- Closes the open front end of a pump motor's casing, so that no finger reaches the live winding (IP20).
- Datum: the casing's flat front rim and the motor's axis. The rim is 90 mm outside; the mouth, with its chamfer, is 80.9 mm across.
- Three bosses of 10 mm diameter end level with the rim, 46 mm from the axis and 120° apart. Each has an M4 thread 9 mm deep.
- The nearest live part is a thermal switch on the winding, 5 mm behind the rim. A plastic can on the axis ends 4 mm behind it.
- The motor runs in room air inside a cabinet. Its vacuum side is sealed elsewhere, so nothing here has to be gas-tight.
- It goes on last, once the motor's leads are drawn out through the casing's side.
- 300 a year.

Everything behind the rim stays at least 4 mm back, so the lid can be a flat plate with no dish or fold. It is laser-cut from 2.5 mm aluminium sheet and tumbled to take off the burrs.

The disc is 90 mm across, flush with the casing, and laps the rim by 4.5 mm all round. With IP20 and no pressure to hold, that plain metal contact is enough and needs no gasket.

The screws stand 46 mm from the axis, outside the disc's 45 mm edge, so it grows three round ears of 6 mm radius there. With 4.5 mm holes each ear keeps 3.75 mm of metal round its screw. Fillets of 3 mm run the ears into the disc.

An M4 × 10 screw with a 1.2 mm spring washer leaves 10 − 1.2 − 2.5 = 6.3 mm in the thread and does not bottom in its 9 mm.

The part in build123d (millimetres):

```python
"""Motor lid."""

from math import cos, hypot, radians, sin
from build123d import *

BELOW = (Align.CENTER, Align.CENTER, Align.MAX)


def polar(r, degrees):
    return r * cos(radians(degrees)), r * sin(radians(degrees))


CASING_R = 45
LID_T = 2.5
LID_SCREW_R = 46
LID_SCREWS = [polar(LID_SCREW_R, a) for a in (0, 120, 240)]


def bore(places, d, depth):
    """Flat-bottomed or through holes, sunk from each place against its z."""
    with Locations(*places):
        Cylinder(d / 2, depth, align=BELOW, mode=Mode.SUBTRACT)


with BuildPart() as lid:
    with BuildSketch() as plan:
        Circle(CASING_R)
        with Locations(*LID_SCREWS):
            Circle(6)
        fillet([v for v in plan.vertices() if abs(hypot(v.X, v.Y) - CASING_R) < 0.01], 3)
    extrude(amount=LID_T)
    bore([(*p, LID_T) for p in LID_SCREWS], 4.5, LID_T)

result = lid.part
```
